This is the toothed ring of a 30:1 worm gearbox. It sits on a steel hub and runs in oil. The datum is its middle plane.

- Worm: one right-hand thread, lead 4.74 mm, 18 mm over the thread, 11.25 mm at the root, axis 30 mm away. It is hard steel and slides at 1.1 m/s.
- Hub: seat 28.04 mm across, with a collar at +7 mm. The key is 6 mm wide and 14 mm long, centred at −0.5 mm, and stands 2.5 mm out of the seat.
- A ball bearing at −9 mm holds the rim against the collar. Only its inner ring, 30.3 mm across, may be touched.
- The rim goes into the housing through a 50 mm bore.
- Torque up to 24 Nm, in both directions.
- Backlash about 0.1 mm.
- The shop has a five-axis mill, but its hobber can't feed a hob straight in. 40,000 a year.

Sliding against hard steel calls for bronze, here CuSn12. The blank is turned from cast tube and the keyway broached.

The 30 teeth are 11 mm wide and throated, so their flanks wrap the worm and touch it along lines instead of points. If one tooth took the whole 1,060 N, the shear would be 1,060 / (2.25 x 11) = 43 MPa. Wear is still to be tested.

Our hobber can't cut this form, so the teeth are milled on five axes. That is far too slow for 40,000 a year; volume needs a hobber with radial feed.

- **Outside:** 48.8 mm, which passes the housing's bore.
- **Bore:** 28 mm, 0.04 mm tight on the hub. Heating to 200 °C opens it by about 0.09 mm.
- **Keyway:** 2.8 mm deep, with over 3 mm of metal left below the tooth roots.
- **Nose:** it narrows to 30 mm at −9 mm, so it touches only the bearing's inner ring.

The part in FreeCAD (millimetres):

```python
"""Wheel rim. Throated, so that the flanks wrap the worm. Keyed and shrunk on the finished hub instead of cast round a rough one"""

import FreeCAD as App
import Part
from FreeCAD import Vector
from math import asin, atan, cos, degrees, hypot, pi, radians, sin, sqrt, tan

CENTRES, MODULE, TEETH, PRESSURE, BACKLASH = 30, 1.5, 30, 20, 0.12
WORM_R = 7.5
WORM_TIP = WORM_R + MODULE
LEAD_ANGLE = asin(MODULE / 2 / WORM_R)
LEAD, FLANK = pi * MODULE / cos(LEAD_ANGLE), atan(tan(radians(PRESSURE)) / cos(LEAD_ANGLE))
WHEEL_R = LEAD * TEETH / 2 / pi
KEY_W = 6
KEY_WAY = 2.8
SLIP = 0.03
EDGE = 0.4
HUB_SHOULDER = 9
BARREL_D = 28
HUB_COLLAR_D = 30
WHEEL_D, THROAT_D, WHEEL_W, RIM_BOSS_D, RIM_BOSS_W, ROOT_PLAY = 48.8, 48, 11, 36, 14, 0.5


def turned(*points):
    """A solid about Z from (radius, z) corners."""
    corners = [Vector(r, 0, z) for r, z in points]
    section = Part.Face(Part.makePolygon(corners + corners[:1]))
    return section.revolve(Vector(0, 0, 0), Vector(0, 0, 1), 360)


def mirrored(half):
    return half + [(r, -z) for r, z in reversed(half)]


def thread_gap(r):
    """Width of the worm's groove at radius r."""
    return LEAD / 2 + 2 * (r - WORM_R) * tan(FLANK)


def flank(h, z, side):
    """The point of the wheel's flank that the thread touches h below the worm's axis and z beside it, in the gap that lies on +x."""
    r, screw = hypot(h, z), LEAD / (2 * pi)
    thread = side * (LEAD - thread_gap(r) + BACKLASH) / 2 + screw * atan(z / h)
    slope = side * tan(FLANK) * h / r + screw * z / r**2
    contact = (WHEEL_R + h - CENTRES) / slope  # here the thread's normal passes through the pitch line
    turn = App.Rotation(Vector(0, 0, 1), degrees((thread - contact) / WHEEL_R))
    return turn.multVec(Vector(CENTRES - h, contact, 0))


def spline(points, **options):
    curve = Part.BSplineCurve()
    curve.interpolate(points, **options)
    return curve.toShape()


def tooth_gap():
    """The room that the thread sweeps as it rolls through the wheel, with backlash and root clearance."""
    sections = []
    for z in (WHEEL_W * sin(radians(20 * k)) * 0.58 for k in range(-3, 4)):  # from face to face, closest where the flank twists most
        low, high = sqrt(WORM_TIP**2 - z**2), CENTRES - WHEEL_D / 2 - EDGE + (z / WORM_R) ** 2
        root = CENTRES - sqrt((WORM_TIP + ROOT_PLAY) ** 2 - z**2)
        left, right = ([flank(low + (high - low) * k / 4, z, side) for k in range(5)] for side in (-1, 1))
        bottom = (left[0] + right[0]).normalize() * root
        steps = [0.0, 1.0, 2.0, 3.0, 4.0]
        section = Part.Wire([
            spline(left[::-1], Parameters=steps),
            spline([left[0], bottom, right[0]], InitialTangent=left[0] - left[1], FinalTangent=right[1] - right[0]),
            spline(right, Parameters=steps),
            Part.LineSegment(right[-1], left[-1]).toShape(),
        ])
        sections.append(section.translated(Vector(0, 0, z)))
    return Part.makeLoft(sections, True, False, False, 8)


bore, end = BARREL_D / 2, RIM_BOSS_W / 2
side = [(RIM_BOSS_D / 2, end), (RIM_BOSS_D / 2 + 1, WHEEL_W / 2), (WHEEL_D / 2 - 1, WHEEL_W / 2), (WHEEL_D / 2, WHEEL_W / 2 - 1)]
nose = [(HUB_COLLAR_D / 2, -HUB_SHOULDER), (bore + EDGE, -HUB_SHOULDER), (bore, EDGE - HUB_SHOULDER)]  # bears on the bearing's inner ring
part = turned((bore, end - EDGE), (bore + EDGE, end), *mirrored(side), *nose)
part = part.cut(Part.makeTorus(CENTRES, CENTRES - THROAT_D / 2))
gap = tooth_gap()
part = part.cut([gap.rotated(Vector(0, 0, 0), Vector(0, 0, 1), 360 * k / TEETH) for k in range(TEETH)])
key_way = Part.makeBox(bore + KEY_WAY, KEY_W + SLIP, 2 * HUB_SHOULDER, Vector(-bore - KEY_WAY, -(KEY_W + SLIP) / 2, -HUB_SHOULDER))

result = part.cut(key_way)
Part.show(result)
```
